Background: the controls of an autonomous pallet truck sit in a sunk field of its plastic console. A facing panel on the floor of that field has to stiffen it and give the controls a firm, clean base.

Requirements, measured from the field's centre:

- Field floor 250 × 160 with corner radius 14. Its edge rises in a 5 mm round. The plastic is 3.4 thick.
- Standard 22 mm devices, which need holes of 22.5: an emergency stop at (0, −22) with a collar of 52; push buttons at (±36, 42); selectors at (±84, 36) and (±78, −24), all with 29 heads.
- M4 screws at (±108, ±63).
- The emergency stop gets struck with the palm.
- Used indoors, by hand, for years; 120 a year.

The plastic floor alone would give under a palm on the emergency stop. A metal sheet over it spreads that push out to the floor's edge, where the field's walls hold it up; the four screws near the corners only hold the sheet down. Each device's ring nut also clamps sheet and plastic together.

I take aluminium 5052, 2 thick, laser cut and powder coated. It doesn't rust where hands wear the coat through, and 2 + 3.4 is a wall that 22 mm devices can clamp.

The outline is 238 × 148 with corner radii of 8. That leaves 6 to the field's edge all round, so the panel lies flat inside the 5 mm round instead of riding up on it.

The seven device holes are 22.5 and the screw holes 4.5. The closest two devices are 48 apart, which leaves 26 of metal between their holes and 19 between their heads for a finger. With no fold and no thread, the panel needs only its edges deburred and brushed round between laser and coating, for hands touch them and powder lies thin on a sharp edge.

The model, in build123d:

```python
"""Control panel."""

from build123d import *

def both(*points):
    """The points, and their mirror images about the second axis."""
    return [(s * p[0], *p[1:]) for p in points for s in SIDES]


def corners(dx, dy):
    return both((dx, -dy), (dx, dy))


SIDES = (1, -1)
CLEAR = {3: 3.4, 4: 4.5, 5: 5.5, 6: 6.6, 8: 9, 10: 11, 12: 13, 16: 17.5, 22: 22.5}  # 22.5: IEC 60947-5-1 panel hole
PANEL, PANEL_T = (238, 148, 8), 2
PANEL_SCREWS = corners(108, 63)
PANEL_STOP, PANEL_BUTTONS, PANEL_KNOBS = (0, -22), both((36, 42)), both((84, 36), (78, -24))
CUT = Mode.SUBTRACT


def holes(d, points):
    with Locations(*points):
        Circle(d / 2, mode=CUT)


PANEL_DEVICES = [PANEL_STOP, *PANEL_BUTTONS, *PANEL_KNOBS]

with BuildPart() as panel:
    with BuildSketch():
        RectangleRounded(*PANEL)
        holes(CLEAR[22], PANEL_DEVICES)
        holes(CLEAR[4], PANEL_SCREWS)
    extrude(amount=PANEL_T)

result = panel.part
```
